Please design the pillar that holds an upper plate over the base of a small robot. Four go in each robot, 80,000 a year.

Take the base's top face as datum. Between the plates there must be room for screw heads 3 mm high with a 15 mm tall circuit board above them, plus a little air. Both plates are 3.5 mm thick. An M2.5 x 8 screw comes through each plate on the pillar's axis and is tightened to 0.06 N m; the user holds the pillar meanwhile. The plates have slots 3.2 mm wide, and the pillar stands in the end of one, so its end faces must bear on the plate beside the slot.

The load is light: 5 N down on all four, or 9 N up when someone lifts the robot by the upper plate. Indoor use.

Heads and board take 18 mm, so the pillar is 20 mm long.

Hexagon bar gives the user something to grip with no extra cut. At 4.7 mm across flats, each chamfered end face still bears 0.7 mm on either side of the 3.2 mm slot, and 1.1 mm of wall stays round the M2.5 thread. Brass C360 cuts and taps cleanly, which matters for two threads in each of 80,000 pieces.

The screw reaches 8 - 3.5 = 4.5 mm in. Each end is tapped 6 mm deep and drilled to 7.5 mm, so the screw clamps the plate before it runs out of thread. Nearly 4 mm of solid bar remains between the two drill points. A small countersink leads the screw in, and the corners are chamfered. Both ends are alike, so the pillar can't be fitted upside down.

CAD program (CadQuery, mm):

```python
"""Standoff."""

from math import cos, pi, radians, tan
import cadquery as cq

STANDOFF_L, STANDOFF_AF, STANDOFF_CHAMFER = 20, 4.7, 0.35
STANDOFF_THREAD = 2.5
STANDOFF_DRILL = 2.05
STANDOFF_TAPPED, STANDOFF_DRILLED, STANDOFF_SINK = 6, 7.5, 0.2

corner, face, bore = STANDOFF_AF / 2 / cos(pi / 6), STANDOFF_AF / 2 - 0.05, STANDOFF_THREAD / 2
rise = (corner + 0.1 - face) * STANDOFF_CHAMFER / (corner - face)
point = STANDOFF_DRILL / 2 / tan(radians(59))
end = [(corner + 0.1, rise), (face, 0), (bore + STANDOFF_SINK, 0), (bore, STANDOFF_SINK), (bore, STANDOFF_TAPPED),
       (STANDOFF_DRILL / 2, STANDOFF_TAPPED), (STANDOFF_DRILL / 2, STANDOFF_DRILLED), (0, STANDOFF_DRILLED + point)]

turned = (
    cq.Workplane("XZ")
    .polyline([(r, STANDOFF_L - z) for r, z in end] + end[::-1])
    .close()
    .revolve(360, (0, 0, 0), (0, 1, 0))
)
standoff = cq.Workplane("XY").polygon(6, 2 * corner).extrude(STANDOFF_L).intersect(turned)

result = standoff
```
